Two modules, one above the other with bellies facing, plug into this insulator. Datum: x = 0 port middle, y = 0 mouth, z = 0 midway; mm.
- Card slots 9.4 × 1.3, 6 deep from y = 38.4, z = ±6.15. Modules leave room 11.2 wide, |z| = 3.4 to 8.8. Push: 18 N.
- Behind y = 48.8: 14.0 wide, top z = 12.35, rear stops y = 56.5.
- Board face z = −12.9; plain 1.55 holes at x = −5.2 and 0, y = 49.55.
- Ten contact wafers, 0.8 thick, enter from behind to y = 50.3, up to z = 11.35. Alternate tenons, 1.0 high, at z = −9.8 and −11.4; alternate barbed arms at |z| = 1.9 to 2.7, lifting 0.3 outward and catching at y = 48.8.
- Beams reach y = 39.7, within 1.75 of card middles on the belly side, joggled 0.2.
- Light-pipe studs 1.1 at x = ±2.6, z = −0.7; pipes 1.4 high pass outside |x| = 4.
- A press pushes on its top.
- V-0; 400,000 a year.

So many openings in one insulator call for injection moulding. PPS-GF40 is stiff, V-0 and cheap enough at 400,000 a year.

A face wall 1.5 thick carries two noses forward and a hood backward, so all openings follow one line of pull. The noses are 11.2 wide and 4.85 high at the root. Their backs fall 3° toward the mouth, where the mould halves shut. The slots have a 0.4 funnel for the card. Pockets behind them are open on each module's upper side, and grooves 0.4 wide keep the beam tips apart.

The hood takes the stack with 0.2 of side play. Its 1.0 roof lies between the cage's top and the wafers, so the press load passes straight down.

Tenon windows match the tenons' size to set the tails true. Odd and even places differ, so a wafer fits only its own kind. Latch windows are 1.2 high, giving the arm 0.4 to lift.

Stud holes are 1.0, a 0.1 press fit. Two 1.5 pegs enter the board.

The model, in FreeCAD:

```python
"""Connector housing. Two noses with card slots on a face wall, and a hood for the wafers"""

import FreeCAD as App
import Part
from FreeCAD import Vector
from math import cos, radians, sin, tan

T = 0.25
PLAY = 0.1
DRAFT = 0.5
SHUT_OFF = 3  # the lean of a window's edges where a mould's halves shut on each other
PORT_W, PORT_H, PORT_L = 14.0, 8.95, 48.8  # SFF-8432 cage
BAND = 6.8
STANDOFF = 0.3
IN_H = BAND / 2 + PORT_H
OUT_H = IN_H + T
BOARD = -OUT_H - STANDOFF
NOSE_Y, NOSE_W, NOSE_H, NOSE_LEAD = 38.4, 11.2, 4.95, 0.3  # its back rises to 1.7 over the card, under a module's shoulder
CARD_W, CARD_H, CARD_L, CARD_Z, FUNNEL = 9.4, 1.3, 6.0, BAND / 2 + 2.75, 0.4
WALL, FACE_Y, HOOD_Y, POCKET_Z = 0.9, 50.3, 56.4, (CARD_Z - 1.75, BAND / 2 + NOSE_H)  # the pockets are open on a module's upper side
GROOVE_W, GROOVE_Y = 0.4, (39.5, 40.5)
POST_X, POST_L = (-5.2, 0), 2.5  # pegs that lead the tails to their holes, clear of the signal pairs
WAFERS = 10
WAFER_T = 0.8
WAFER_TOP = IN_H - 1.0
WAFER_X = [(i - (WAFERS - 1) / 2) * WAFER_T for i in range(WAFERS)]
STACK_W = WAFERS * WAFER_T + 2 * PLAY
KINDS = {"Odd": 1, "Even": -1}  # tails, tenons and latches of neighbours lie opposite ways, so a wafer fits only a place of its kind
TENON_Z, TENON_SHIFT, TENON_H = -10.6, 0.8, 1.0
ARM_Z = 1.9
ARM_H = 0.8
ARM_GAP = 0.4
JOG = -WAFER_T / 4
ROWS = {"A": (-1, -1), "B": (-1, 1), "C": (1, -1), "D": (1, 1)}  # port and side of the card, from the board up
PIPE_H = 1.4
STUD_X = 2.6
STUD_D = 1.1
STUD_GRIP = 0.1
PEG_D = 1.5
PEG_LEAD = 0.3


def across(y, end, width, height, x=0, z=0, taper=0):
    """The upright block around x and z that starts at depth y and narrows by the taper up to depth end."""
    inset = abs(end - y) * tan(radians(taper))
    sections = sorted([(y, width / 2, height / 2), (end, width / 2 - inset, height / 2 - inset)])
    (y1, w1, h1), (y2, w2, h2) = sections
    return Part.makeWedge(x - w1, y1, z - h1, z - h2, x - w2, x + w1, y2, z + h1, z + h2, x + w2)


def slant(point, length, angle):
    return point[0] + length * cos(radians(angle)), point[1] + length * sin(radians(angle))


def mirrored(side, *points):
    """The block whose outline these points, measured along side and y, and their mirror images across the y axis enclose."""
    outline = [*points, *[(-x, y) for x, y in reversed(points)]]
    normal = side.cross(Vector(0, 1, 0))
    corners = [side * x + Vector(0, y, 0) - normal * IN_H for x, y in outline]
    return Part.Face(Part.makePolygon([*corners, corners[0]])).extrude(normal * (2 * IN_H))


def lean_backs(piece):
    """Trims the piece to the noses' backs, which fall toward the mouth"""
    back = (POCKET_Z[1], PORT_L)
    return piece.common(
        mirrored(Vector(0, 0, 1), slant(back, -PORT_L, 90 - SHUT_OFF), slant(back, PORT_L, 90 - SHUT_OFF))
    )


def beam_rooms():
    """What is cored out of the noses from behind: a pocket that widens to the rear, the card slot's middle, and a groove for each beam's tip"""
    low, high = POCKET_Z
    corner = (WAFERS * WAFER_T / 2, GROOVE_Y[0])
    rooms = []
    for port in (-1, 1):
        rooms.append(
            across(FACE_Y, GROOVE_Y[1], NOSE_W, high - low + 2 * PLAY, z=port * (low + high) / 2, taper=DRAFT)
        )
        rooms.append(across(GROOVE_Y[1], GROOVE_Y[0], CARD_W, CARD_H, z=port * CARD_Z))
    rooms = rooms[0].multiFuse(rooms[1:]).common(
        mirrored(Vector(1, 0, 0), corner, slant(corner, PORT_L, 90 - SHUT_OFF))
    )
    grooves = []
    for port, side in ROWS.values():
        start = port * CARD_Z + side * CARD_H / 2
        end = port * POCKET_Z[port == side]
        for x in WAFER_X:
            grooves.append(
                across(*GROOVE_Y, GROOVE_W, abs(end - start), x=x + side * JOG, z=(start + end) / 2)
            )
    return lean_backs(rooms.multiFuse(grooves))


height, ports = IN_H - BOARD, [CARD_Z, -CARD_Z]  # the press pushes on its roof through the cage's top

# noses
nose_z = (BAND + NOSE_H + PLAY) / 2
upper, lower = [
    across(PORT_L, NOSE_Y, NOSE_W, NOSE_H - PLAY, z=z, taper=DRAFT) for z in (nose_z, -nose_z)
]
noses = lean_backs(upper.fuse(lower))

# face wall
face_wall = across(PORT_L, FACE_Y, PORT_W - 2 * PLAY, height, z=BOARD + height / 2)

# hood, slotted behind the pockets
slot_low, slot_high = POCKET_Z[0] - 1.5 * PLAY, POCKET_Z[1] + 1.5 * PLAY
inner = STACK_W / 2
flare = (HOOD_Y - FACE_Y) * tan(radians(DRAFT))
roof = across(
    FACE_Y, HOOD_Y, STACK_W + 2 * WALL, IN_H - slot_high, z=(IN_H + slot_high) / 2, taper=DRAFT
)
roof = roof.cut(
    Part.makeWedge(
        -inner, FACE_Y, 0, 0, -inner - flare, inner, HOOD_Y, WAFER_TOP, WAFER_TOP, inner + flare
    )
)
roof = roof.cut(
    Part.makeWedge(
        -inner, FACE_Y, 0, 0, -inner, inner, HOOD_Y, WAFER_TOP, WAFER_TOP + flare, inner
    )
)
# the draft rounds the roof's inner corners toward the rear
tip = Vector(inner, FACE_Y, WAFER_TOP)
rounding = Part.Face(
    Part.makePolygon(
        [tip, Vector(inner, HOOD_Y, WAFER_TOP), Vector(inner + flare, HOOD_Y, WAFER_TOP), tip]
    )
).revolve(tip, Vector(0, -1, 0), 90)
roof = roof.cut(rounding).cut(rounding.mirror(Vector(0, 0, 0), Vector(1, 0, 0)))
hood = [roof]
for x in (-(STACK_W + WALL) / 2, (STACK_W + WALL) / 2):
    for bottom, top in ((BOARD, -slot_high), (-slot_low, slot_low)):
        hood.append(
            across(FACE_Y, HOOD_Y, WALL, top - bottom, x=x, z=(bottom + top) / 2, taper=DRAFT)
        )

housing = face_wall.multiFuse([noses, *hood])
leads = [
    edge
    for edge in housing.Edges
    if abs(edge.CenterOfMass.y - NOSE_Y) < 0.001 and abs(edge.CenterOfMass.z) > CARD_Z
]
housing = housing.makeChamfer(NOSE_LEAD, leads)

# card slots
for z in ports:
    housing = housing.cut(across(NOSE_Y, NOSE_Y + CARD_L, CARD_W, CARD_H, z=z))
    housing = housing.cut(
        across(NOSE_Y, NOSE_Y + FUNNEL, CARD_W + 2 * FUNNEL, CARD_H + 2 * FUNNEL, z=z, taper=45)
    )
housing = housing.cut(beam_rooms())

# windows for each wafer's tenon and latch
windows = []
for first, way in enumerate(KINDS.values()):
    for x in WAFER_X[first::2]:
        windows.append(
            across(PORT_L, FACE_Y, WAFER_T, TENON_H, x=x, z=TENON_Z + way * TENON_SHIFT)
        )
        windows.append(
            across(
                PORT_L,
                FACE_Y,
                WAFER_T + PLAY,
                ARM_H + ARM_GAP,
                x=x,
                z=way * (ARM_Z + (ARM_H + ARM_GAP) / 2),
            )
        )
housing = housing.cut(windows)

# holes for the light pipes' studs
for x in (STUD_X, -STUD_X):
    housing = housing.cut(
        Part.makeCylinder(
            (STUD_D - STUD_GRIP) / 2,
            FACE_Y - PORT_L,
            Vector(x, PORT_L, -PIPE_H / 2),
            Vector(0, 1, 0),
        )
    )

# ways for the light pipes
way_x = (WAFERS * WAFER_T + PORT_W) / 2
for x in (-way_x, way_x):
    housing = housing.cut(across(PORT_L, HOOD_Y, PORT_W, PIPE_H + PLAY, x=x))

# pegs
for x in POST_X:
    foot = Vector(x, (PORT_L + FACE_Y) / 2, BOARD - POST_L)
    lead = Part.makeCone(PEG_D / 2 - PEG_LEAD, PEG_D / 2, PEG_LEAD, foot)
    peg = Part.makeCylinder(PEG_D / 2, POST_L - PEG_LEAD, foot + Vector(0, 0, PEG_LEAD))
    housing = housing.fuse(peg.fuse(lead))

result = housing.removeSplitter()
Part.show(result)
```
